- End fitting of a tow bar between an indoor tugger and its cart; each bar has one at both ends.
- Datum: centre of the hitch pin, with the bar along z. Millimetres.
- Bearing to be held: spherical, 26 outside, outer ring 12 wide, ball 16 wide, its axis square to the bar.
- The fork round the ball is 16.2 wide and ends 25 from the pin. The bar must tilt several degrees in it.
- Bar: pipe with a bore of 24. It must not come loose if a bond fails.
- The cart's horns can press sideways on this fitting. Their rounded tips stand 45 from the pin and 24 to each side of the bar's line; when the bar swings onto one, it bears about 51 from the pin.
- Worst load: 192 N square to the bar at its other pin, 475 away, while the horns hold this end.
- 1,200 a year.

The horns turn this fitting into a beam, so it is one piece from the ball into the pipe. At the pipe's mouth, 56 mm from the pin, the moment is 192 × 0.419 = 80 N m. The solid 23.7 mm spigot takes it at 62 MPa, and C45 leaves ample reserve for jerks.

The body is 34 mm round, which leaves 4 mm of steel about the middle of the bearing's width, but only 2.9 mm at its sides where the flats cut the round. Two flats bring it down to 12 mm, the width of the bearing's ring, so it can tilt in the fork. They end 30 mm from the pin, beyond the fork. From there to 56 mm the full round faces the horns.

The spigot goes 50 mm into the pipe, with 0.15 mm all round for the bond. A 5 mm cross hole at its middle takes a spring pin, which holds should the bond fail.

It is turned from bar, then the flats are milled and the seat is bored for a press fit. It is blackened.

The part in build123d (millimetres):

```python
"""Tow eye."""

from build123d import *

PIPE = 28
HEAVY_WALL = 2  # the wall of the bar's pipe
PIPE_R = PIPE / 2
GLUE_GAP = 0.3
CAM_HUB = (41, 12)
SPRING_PIN_D = 5
BEARING_GRIP = 0.02  # the middle of N7, for outer rings
TOW_EYE_D, TOW_EYE_FLAT, TOW_EYE_BODY, TOW_EYE_SPIGOT, TOW_EYE_NOSE = 34, 30, 56, 50, 8  # the flats and the body end so far from the ball; the cart's horns bear on the body
BALL_SEAT = 26
BALL_RING = 12
CENTRED = (Align.CENTER, Align.CENTER)
DOWN = (*CENTRED, Align.MAX)
Y = Vector(0, 1, 0)
Z = Vector(0, 0, 1)
SIDES = (-1, 1)


def outline(*corners):
    """A face through corners (x, y) or (x, y, radius)."""
    face = Face(Wire.make_polygon([c[:2] for c in corners]))
    for c in corners:
        if len(c) > 2 and c[2]:
            face = face.fillet_2d(c[2], [face.vertices().sort_by_distance((*c[:2], 0))[0]])
    return face if face.normal_at().Z > 0 else -face


def turned(*corners):
    """A half section (radius, z), standing in the XZ plane."""
    return Plane.XZ * outline(*corners)


def drilled(diameter, depth, points, way=-Z):
    """Plain holes that start at the points and run that way."""
    return [Solid.make_cylinder(diameter / 2, depth, Plane(Vector(p), z_dir=way)) for p in points]


def tow_eye_section():
    r, spigot, end = TOW_EYE_D / 2, PIPE_R - HEAVY_WALL - GLUE_GAP / 2, TOW_EYE_BODY + TOW_EYE_SPIGOT
    return turned((0, -r), (r - TOW_EYE_NOSE, -r), (r, TOW_EYE_NOSE - r), (r, TOW_EYE_BODY - 1), (r - 1, TOW_EYE_BODY), (spigot, TOW_EYE_BODY), (spigot, end - 1), (spigot - 1, end), (0, end))


def cross_holes(*levels):
    return drilled(SPRING_PIN_D, 2 * CAM_HUB[0], [(0, -CAM_HUB[0], z) for z in levels], Y)


with BuildPart() as eye:  # one piece from the ball into the pipe, which lies toward +z; it takes the bar's moment when the horns stop it
    revolve(tow_eye_section(), Axis.Z)
    with Locations(*[(0, s * (BALL_RING + TOW_EYE_D) / 2, TOW_EYE_FLAT) for s in SIDES]):
        Box(2 * TOW_EYE_D, TOW_EYE_D, 2 * TOW_EYE_FLAT, align=DOWN, mode=Mode.SUBTRACT)
    Cylinder((BALL_SEAT - BEARING_GRIP) / 2, TOW_EYE_D, rotation=(90, 0, 0), mode=Mode.SUBTRACT)
    add(cross_holes(TOW_EYE_BODY + TOW_EYE_SPIGOT / 2), mode=Mode.SUBTRACT)

result = eye.part
```
